The main cable bundle of a robot rises on the axis about which the robot turns, and must be held there at its upper end so that it twists without swinging. The nearest iron is a wall with a large opening just behind the bundle.

Take the bundle's axis, at the height of the clip, as datum:

- Two M6 threads, 12 mm deep, lie in the wall 92 mm to the right, 14 mm above and 14 mm below the datum.
- The wall is flat from 80 to 125 mm to the right. Nearer than that it may be open, and farther out a round boss stands proud of it.
- The bundle is 30 mm across and runs vertically. Its axis may stand 20 to 30 mm in front of the wall.
- A bought clip holds it: 36 mm wide round the bundle, its axis 17.8 mm above the clip's seat, with a hole for an M6 screw 24 mm to the right.
- The cables may pull with 100 N in any direction.

Yearly need: 3,000.

A flat plate reaches from the wall out over the opening. It is laser-cut from 6 mm S235, 130 x 52 mm, with no fold.

The thickness does two jobs. It gives the clip's M6 screw six millimetres of thread in the plate itself, so there is no nut to hold behind the opening. It also carries the overhang: 100 N square to the plate, 92 mm from the screws, is 9.2 N m. Through the two holes the net width is 38.8 mm, so W = 38.8 × 6² / 6 = 233 mm³ and the stress is 39 MPa.

With the clip on it, the bundle's axis stands 6 + 17.8 = 23.8 mm off the wall, inside the range.

The plate runs 24 mm past the bundle's axis, so the clip's round body is backed over its full width. The corners are rounded 6 mm. After tapping, the plate is tumbled and painted, which takes the burrs off edges that lie beside moving cables.

CAD program (CadQuery, mm):

```python
"""Cable bridge. z = 0 lies on the wall, 23.8 behind the datum on the bundle's axis; x runs to the right and y up."""

import cadquery as cq

PLATE = 6  # brackets, and whatever is tapped
TRUNK = 30


def clip_reach(d):
    """From the bundle's axis to the screw."""
    return d / 2 + 9


BRIDGE_BOLTS = [(92, -14), (92, 14)]

result = (
    cq.Workplane("XY")
    .moveTo((106 - 24) / 2, 0)
    .rect(106 + 24, 2 * 26)
    .extrude(PLATE)
    .edges("|Z")
    .fillet(6)
    .faces(">Z")
    .workplane(origin=(0, 0, 0))
    .pushPoints(BRIDGE_BOLTS)
    .hole(6.6)
    .pushPoints([(clip_reach(TRUNK), 0)])
    .hole(6)
)
```
